Inside a toy quadcopter, a soft lithium pouch cell lies under the circuit board, and something has to keep the two apart and stop the cell from rattling. That is this part.

With the cell's upper face as z = 0, the board's underside is at z = 1.6. Parts soldered there, over the cell's full-height face, hang down by up to 0.7 mm. The cell's full-height face is 15 x 17 mm; behind it the cell steps down to a lower shelf with its wiring, which should stay free. The bay round the cell is 17.1 x 22.8 mm at the top.

The cell weighs 3.3 g, swells a little with age and gets warm. The craft falls from 1 m now and then. The part has to come away with the board when the craft is opened. 100,000 a year.

The pouch must not be pressed at points, so the pad covers its whole full-height face: 15 x 17 mm. It stops at the step and leaves the wiring free.

Soft foam suits a gap that changes. At 2.0 mm thick in a gap of 1.6 it is squeezed by 0.4, a fifth of its thickness, which holds the cell still. It can give further as the cell swells. Over the tallest soldered parts 0.9 mm of squeezed foam remains between them and the pouch. A rigid moulded spacer would hold a new cell but press on a swollen one.

The shape is a flat blank with corners of 1.5 mm radius, die cut from adhesive-backed strip. It is stuck to the board and so lifts away with it.

CAD program (FreeCAD, mm):

```python
"""Foam pad."""

import FreeCAD as App
import Part
from FreeCAD import Vector

CELL_W = 15.0
CELL_L = 21.0
TERRACE_L = 4.0
FOAM_W, FOAM_L, FOAM_T, FOAM_R = CELL_W, CELL_L - TERRACE_L, 2.0, 1.5  # soft foam over the pouch's whole face; it gives as the cell swells

pad = Part.makeBox(FOAM_W, FOAM_L, FOAM_T, Vector(-FOAM_W / 2, -FOAM_L / 2, 0))
corners = [e for e in pad.Edges if e.BoundBox.ZLength > FOAM_T / 2]
pad = pad.makeFillet(FOAM_R, corners)

result = pad
Part.show(result)
```
